- Moving half of a variable V-belt pulley; 20,000 a year. Heights run from its belt face at radius 18 mm, away from the belt.
- Belt face: 12.5° slope, belt's back up to radius 75 mm; 2,460 N, 25 N m.
- Slides 22 mm on a 29.96 mm hardened journal. Grease stays in, grit out. A 42 mm stop washer meets it at height 60.
- Three links at 0°, 120° and 240°: 8 mm thick, a 1.6 mm washer each side, on 8 mm pins at radius 66, height 26. They must not carry torque.
- Weights swing beside each link's plane, from 4.25 mm off it, down to height 19 at radius 33.
- Three nylon guide shoes at 60°, 180° and 300° take the torque: 12 mm wide, radii 49 to 61.5, 36 mm long below height 54, each with an M3 screw at radius 65.3.
- Cover: 159 mm bore, three M3 screws at height 19.5, 45° inner step.
- Up to 120 °C.

So many features on one dish call for a casting, and at this volume pressure die casting in A380 pays. Turning, drilling and reaming finish only the working faces, seats and holes.

The hub is 60 mm long, up to the stop washer. Its 34 mm seat takes two bronze bushes spanning 50 mm, to steady it against the off-centre belt load. A 37 mm seat at each end takes a lip seal, and an M6 hole between the bushes takes a grease nipple.

The web is 6.2 mm thick. Six ribs, 4 mm thick at the top, sweep up into the hub. Three of them run out between the lugs, where they pass between the two halves of each weight.

The lugs stand 13.3 mm apart at their tops. With draft, the link and washers keep 1.2 mm of play, so the torque stays in the three guide towers. The rim is 158.4 mm across, with a 45° seat that centres the cover, and is notched to let the link pins in.

The part in CadQuery (millimetres):

```python
"""Sliding sheave."""

import math
import cadquery as cq

DRAFT, TOWER_DRAFT = 1.5, 1  # degrees: lugs and ribs; hub and towers
SLIDING_AT = 66
COVER_AT = 82
SCREW_AT = 85.5
SHOULDER_AT = 126
FACE_ANGLE = 12.5
LAND_R = 18
SLOPE = math.tan(math.radians(FACE_ANGLE))
EDGE = 0.4
SLIDING_R = 79.2
RIM_ROUND = 1
RIM_IN, RIM_H, WEB, ROOT_FILLET = 74.4, 26, 6.2, 0.8
NOTCH_W, NOTCH_Z, NOTCH_TURN = 72, 21.5, -14  # the rim is lower where the link's pin and washers go in
HUB_R, HUB_L, HUB_FILLET = 21.5, SHOULDER_AT - SLIDING_AT, 5.5
FIN_T, FIN_R, LUG_FIN_R, FIN_STEP = 4, 56, 62, 1  # six ribs from the hub, into the towers and in between the lugs
FIN_KNEE, FIN_H, FIN_BLEND, FIN_TOP, FIN_LEDGE = 26, 25, 12, 38, 2  # their backs sweep up into the hub
SEAL_D = 37
SEAL_SEAT = 5
BUSH_D = 34
NIPPLE_R, NIPPLE_Z, NIPPLE_TURN, NIPPLE_LEAN, NIPPLE_PAD = 24, HUB_L / 2, 42, 5, 9  # it points out between a weight and a tower
TOWER_TURN, TOWER_H, TOWER_WALL, TOWER_SCREW_R, TOWER_BOSS_R = 60, 54, 2.8, 65.3, 3.7
TOWER_TAP = 7
TOWER_DRILL = 9
RIM_TAP = 8
LUG_IN, LUG_OUT, LUG_GAP, LUG_W, LUG_BEVEL = 57.5, 74, 13.3, 6.6, 5.5  # at their tops; link and washers have 1.2 of end play, and the bevel clears the weight
SLIDER_IN = 49
SLIDER_OUT = 61.5
SLIDER_W = 12
SLIDER_CORNER = 3
FOOT = cq.Vector(66, 92, 0)
PIN_D = 8
SET_SCREW_D = 3
SET_SCREW_WALL = 9
SHEAVE_PIN_L = 29
SHEAVE_GRIP = (LUG_GAP + LUG_W) / 2
COVER_T = 1.52
LIP_PLAY = 0.6
LIP_H = 8.5
WALL_R = 77
LIP_R = SLIDING_R + LIP_PLAY / 2 + COVER_T
LIP_BEND = 3
SCREW_TURN = 30


def tan(degrees):
    return math.tan(math.radians(degrees))


def cone_z(r):
    """Height of the sliding sheave's belt face at a radius."""
    return (r - LAND_R) * SLOPE


def outline(corners):
    """A face from corners (x, y, radius); a corner without a radius stays sharp."""
    shape = cq.Sketch().polygon([c[:2] for c in corners + corners[:1]])
    for x, y, radius in [c for c in corners if len(c) == 3]:
        shape = shape.vertices(cq.selectors.NearestToPointSelector((x, y, 0))).fillet(radius).reset()
    return shape


def turned(corners):
    """A solid of revolution about z from corners (r, z, radius)."""
    return cq.Workplane("XZ").placeSketch(outline(corners)).revolve(360, (0, 0, 0), (0, 1, 0))


def rounded(x_max, length, width, radius):
    """A rectangle with round corners that ends at x_max."""
    return cq.Sketch().push([(x_max - length / 2, 0)]).rect(length, width).reset().vertices().fillet(radius).reset()


def thrice(feature, turn=0):
    """Three copies of a feature around z."""
    return cq.Workplane("XY").polarArray(0, turn, 360, 3).eachpoint(lambda loc: feature.val().moved(loc))


def nipple_seat():
    seat = cq.Location((0, 0, 0), (0, 0, 1), NIPPLE_TURN) * cq.Location((NIPPLE_R, 0, NIPPLE_Z), (0, 1, 0), 90 - NIPPLE_LEAN)
    return cq.Workplane(cq.Plane(seat))


def upright(top, height, draft):
    """A cast feature that rises from z = 1 and narrows to the sketch `top` at its height."""
    crown = top.reset().faces().val().outerWire()
    foot = crown.offset2D((height - 1) * tan(draft), "intersection")[0]
    sections = [crown.moved(cq.Location((0, 0, height))), foot.moved(cq.Location((0, 0, 1)))]
    return cq.Workplane(obj=cq.Solid.makeLoft(sections, True))


def rooted(body, features):
    """The body with cast features on it, and a fillet where they meet it."""
    cast = cq.Compound.makeCompound(features.vals())

    def is_root(edge):
        middle = cq.Vertex.makeVertex(*edge.positionAt(0.5).toTuple())
        return all(middle.distance(shape) < 0.01 for shape in (cast, body.val()))

    return body.union(features).edges().filter(is_root).fillet(ROOT_FILLET)


def fin(tip):
    """A rib of the sliding sheave, from its hub out to a radius."""
    side = outline([(0, 0), (tip + 1, 0), (tip + 1, cone_z(tip + 1) + WEB + FIN_STEP), (FIN_KNEE, FIN_H, FIN_BLEND), (HUB_R + FIN_LEDGE, FIN_TOP), (0, FIN_TOP)])
    top = rounded(tip, tip - HUB_R + 4, FIN_T, 1.5)
    return upright(top, FIN_TOP + 1, DRAFT).intersect(cq.Workplane("XZ").placeSketch(side).extrude(FIN_T, both=True))


def rim_notches():
    return (
        cq.Workplane("XY", origin=(0, 0, NOTCH_Z))
        .polarArray(RIM_IN, NOTCH_TURN, 360, 3)
        .rect(NOTCH_W / 2, NOTCH_W)
        .extrude(RIM_H - NOTCH_Z, taper=-10)
    )


def sliding_body():
    """The sliding sheave without its holes: dish, hub, ribs, towers, lugs, rim and the nipple's pad."""
    hub_foot, rim_foot, lug_top = HUB_R + (HUB_L - WEB) * tan(TOWER_DRAFT), RIM_IN - 0.2, FOOT.y - SLIDING_AT + SET_SCREW_WALL
    on_web = lambda r, sunk=0: (r, cone_z(r) + WEB - sunk)
    tower_out = SLIDER_OUT + TOWER_WALL
    slot_end = SLIDER_OUT + 0.1
    tower = (
        cq.Sketch()
        .push([((SLIDER_IN + tower_out) / 2, 0)])
        .rect(tower_out - SLIDER_IN, SLIDER_W + 2 * TOWER_WALL)
        .reset()
        .vertices(">X")
        .fillet(TOWER_WALL)
        .reset()
        .push([(TOWER_SCREW_R, 0)])
        .circle(TOWER_BOSS_R)
        .reset()
        .clean()
        .vertices(cq.selectors.BoxSelector((tower_out - 0.1, -TOWER_BOSS_R - 0.1, -1), (tower_out + 0.1, TOWER_BOSS_R + 0.1, 1)))
        .fillet(2.2)
        .reset()
        .push([(slot_end - SLIDER_OUT / 2, 0)])
        .rect(SLIDER_OUT, SLIDER_W + 0.2, mode="s")
        .reset()
        .vertices(cq.selectors.BoxSelector((slot_end - 0.2, -SLIDER_W / 2 - 0.2, -1), (slot_end + 0.2, SLIDER_W / 2 + 0.2, 1)))
        .fillet(SLIDER_CORNER)
        .reset()
        .vertices("<X")
        .fillet(1)
        .reset()
    )
    lug = upright(rounded(LUG_OUT, LUG_OUT - LUG_IN, LUG_W, 1.5), lug_top, DRAFT).cut(
        cq.Workplane("XZ", origin=(LUG_IN, 0, lug_top)).polygon(4, 2 * LUG_BEVEL).extrude(LUG_W, both=True)
    )
    rim = turned(
        [(RIM_IN - 3, 0), (SLIDING_R, 0), (SLIDING_R, RIM_H), (RIM_IN, RIM_H), (*on_web(rim_foot, 0.1), 1), on_web(RIM_IN - 3, 0.1)]
    ).cut(rim_notches())
    pad = rounded(NIPPLE_R - NIPPLE_PAD / 2 * tan(NIPPLE_LEAN), NIPPLE_PAD, NIPPLE_PAD, 1)

    body = turned([(0, 0), (SLIDING_R - 1, 0), on_web(SLIDING_R - 1), (*on_web(hub_foot), HUB_FILLET), (HUB_R, HUB_L), (0, HUB_L)])
    body = rooted(body, thrice(upright(tower, TOWER_H, TOWER_DRAFT), TOWER_TURN))
    body = rooted(body, thrice(lug.translate((0, SHEAVE_GRIP, 0))).add(thrice(lug.translate((0, -SHEAVE_GRIP, 0)))))
    body = rooted(body, thrice(fin(LUG_FIN_R)).add(thrice(fin(FIN_R), TOWER_TURN)))
    return (
        body.union(rim)
        .union(upright(pad, NIPPLE_Z + NIPPLE_PAD / 2, NIPPLE_LEAN).rotate((0, 0, 0), (0, 0, 1), NIPPLE_TURN))
        .cut(turned([(LAND_R, 0), (SLIDING_R, 0), (SLIDING_R, cone_z(SLIDING_R))]))
    )


def seat_z(r):
    """Height on the sliding sheave of the 45 degree cone that the cover's step seats on."""
    return COVER_AT - SLIDING_AT + LIP_H - COVER_T * tan(22.5) + LIP_R - COVER_T - r


pin_z = FOOT.y - SLIDING_AT
bore = turned([(0, 0), (SEAL_D / 2 + EDGE, 0), (SEAL_D / 2, 1), (SEAL_D / 2, SEAL_SEAT), (BUSH_D / 2, SEAL_SEAT), (BUSH_D / 2, HUB_L - SEAL_SEAT),
               (SEAL_D / 2, HUB_L - SEAL_SEAT), (SEAL_D / 2, HUB_L - 1), (SEAL_D / 2 + EDGE, HUB_L), (0, HUB_L)])
envelope = turned([(0, 0), (LAND_R, 0), (SLIDING_R, cone_z(SLIDING_R), RIM_ROUND), (SLIDING_R, seat_z(SLIDING_R), LIP_BEND + LIP_PLAY),
                   (WALL_R - COVER_T, seat_z(WALL_R - COVER_T)), (WALL_R - COVER_T, HUB_L), (0, HUB_L)])
sheave = sliding_body().cut(bore).intersect(envelope)

pin = cq.Workplane("XZ", origin=(FOOT.x, 0, pin_z)).circle(PIN_D / 2).extrude(SHEAVE_PIN_L / 2, both=True)
sheave = sheave.cut(thrice(pin))
for y in (SHEAVE_GRIP, -SHEAVE_GRIP):
    set_screw = cq.Workplane("XY", origin=(FOOT.x, y, pin_z)).circle(SET_SCREW_D / 2).extrude(SET_SCREW_WALL)
    sheave = sheave.cut(thrice(set_screw))

tower_top = cq.Workplane("XY", origin=(TOWER_SCREW_R, 0, TOWER_H))
sheave = sheave.cut(thrice(tower_top.circle(1.5).extrude(-TOWER_TAP), TOWER_TURN))  # M3
sheave = sheave.cut(thrice(tower_top.circle(2.5 / 2).extrude(-TOWER_DRILL), TOWER_TURN))

rim_screw = cq.Workplane("YZ", origin=(SLIDING_R, 0, SCREW_AT - SLIDING_AT)).circle(1.5).extrude(-RIM_TAP)  # M3
sheave = sheave.cut(thrice(rim_screw, SCREW_TURN))
sheave = sheave.cut(nipple_seat().circle(3).extrude(-10))  # M6

result = sheave
```
